Air is heated inside an earthed steel tube by a bare 220 V coil in a ceramic core. We need a lining that keeps live wire away from the steel.
- Datum: the tube's lower end, z = 0, upwards. Angles are seen from above.
- Tube: bore 28.75.
- Below: a nozzle rim at z = 0, 26.25 inside.
- Above: a ceramic block, 28.4 across, from z = 334.
- Core: 26.5 across, z = 15 to 180. Above it, bare leads run up to the block.
- Air inlet: 13.5 bore through the tube's wall at z = 322, bearing 160°.
- Temperature probe: 1 mm, through the wall at z = 5, bearing 124°.
- Air reaches 700 °C in use, and up to 720 °C before a cut-out acts.
- It goes in and out from above, by hand.
- Volume: 300 a year.

Only about 1.1 mm lies between core and tube, and the lining must insulate at 700 °C, where plastic film would char. Phlogopite mica sheet of 0.5 mm does both: it stands about 700 °C in steady use, and more for a short time. The commoner muscovite mica won't do, as it is good for only about 500 °C. It is laser-cut flat and rolled hot on a mandrel, so it needs no mould.

Rolled, it measures 28.25 mm outside and 27.25 mm inside. That leaves 0.25 mm to the tube and almost 0.4 mm to the core, so both slide by hand. At 333.8 mm long it is shut in between nozzle rim and ceramic block and needs no fixing.

The sheet wraps 354°. The open seam, about 1.5 mm wide, lets the roll give a little on its way in. It lies at 90°, away from both openings, so neither is cut in two.

The inlet's window is 16 mm high and 70° wide, about 17 mm along the curve, and leaves the 13.5 mm air stream free. The probe gets a notch 2.4 mm wide that is open at the bottom, so the liner can be lifted past it.

The part in FreeCAD (millimetres):

```python
"""Heater liner. Here z = 0 lies 150 mm above the tube's lower end."""

import FreeCAD as App
import Part
from FreeCAD import Vector

HEATER_Z = (-150, 198)
INLET_Z, INLET_TURN, PROBE_Z, PROBE_TURN = HEATER_Z[1] - 26, -20, HEATER_Z[0] + 5, 124
BLOCK_Z = (HEATER_Z[1] - 14, HEATER_Z[1])
LINER_D, LINER_WALL, LINER_Z, LINER_START, LINER_WRAP = 28.25, 0.5, (HEATER_Z[0] + 0.2, BLOCK_Z[0]), 93, 354  # rolled with an open seam
LINER_WINDOWS = [(180 + INLET_TURN, 70, (INLET_Z - 8, INLET_Z + 8)), (PROBE_TURN, 10, (LINER_Z[0], PROBE_Z + 3))]  # bearing, angle across, heights


def sector(radii, heights, start, angle):
    """Part of a ring about Z, from the bearing start through angle."""
    (r0, r1), (z0, z1) = radii, heights
    corners = [Vector(r0, 0, z0), Vector(r1, 0, z0), Vector(r1, 0, z1), Vector(r0, 0, z1)]
    profile = Part.Face(Part.makePolygon(corners + corners[:1]))
    profile.rotate(Vector(0, 0, 0), Vector(0, 0, 1), start)
    return profile.revolve(Vector(0, 0, 0), Vector(0, 0, 1), angle)


outside = LINER_D / 2
piece = sector((outside - LINER_WALL, outside), LINER_Z, LINER_START, LINER_WRAP)  # shut in between nozzle and block
for bearing, across, heights in LINER_WINDOWS:
    piece = piece.cut(sector((outside - 2, outside + 1), heights, bearing - across / 2, across))

result = piece.removeSplitter()
Part.show(result)
```
